Two shafts in a small gearbox each turn in two bearings, 1,200 bearings a year.

- Seats: 22 mm H7 in aluminium, at least 14 mm deep.
- Journals: ground steel, 17.96 mm across.
- Gears turn with their side faces 2.2 mm from the mouth of the seat, and must not rub on the aluminium.
- Radial load up to 3.4 kN, speed up to 83 rpm, in either direction of turning.
- Light end thrust, either way.
- Gear oil of VG 320, by bath and splash.
- The bearing may not turn or wander in its seat.

At 83 rpm a plain bush is enough. 3.4 kN on 18 mm of diameter and about 14.4 mm of length is 13 MPa, at less than 0.1 m/s. Phosphor bronze in oil carries that, and rolling bearings would need wider seats.

The flange, 28 mm across and 2 mm thick, covers the aluminium at the seat's mouth. It takes the end thrust and leaves the gears 0.2 mm of play. Behind it 13 mm of body enters the seat, so the flange always seats before the bush meets the bottom.

The outside is 22.06 mm, pressed in. That squeezes the bore, which is therefore turned to 18.03 mm and closes to about 18, for 0.04 mm of running play with no reaming afterwards. Bore and seat are turned from bar in one chucking, so the shafts stay in line.

The part in CadQuery (millimetres):

```python
"""Gearbox bush."""

import cadquery as cq

BRONZE_PRESS = 0.06

BUSH, BUSH_FLANGE = (18, 22, 15), (28, 2)
edge = 0.3

outside = (
    cq.Workplane("XY")
    .circle((BUSH[1] + BRONZE_PRESS) / 2)
    .extrude(BUSH_FLANGE[1] - BUSH[2])
    .faces("<Z")
    .edges()
    .chamfer(edge)
)
flange = (
    cq.Workplane("XY")
    .circle(BUSH_FLANGE[0] / 2)
    .extrude(BUSH_FLANGE[1])
    .edges("%CIRCLE")
    .chamfer(edge)
)

result = (
    outside.union(flange)
    .faces(">Z")
    .workplane(origin=(0, 0, BUSH_FLANGE[1]))
    .hole(BUSH[0] + 0.03)  # it closes to size when pressed in
    .edges("%CIRCLE")
    .edges(cq.selectors.RadiusNthSelector(0))
    .chamfer(edge)
)
```
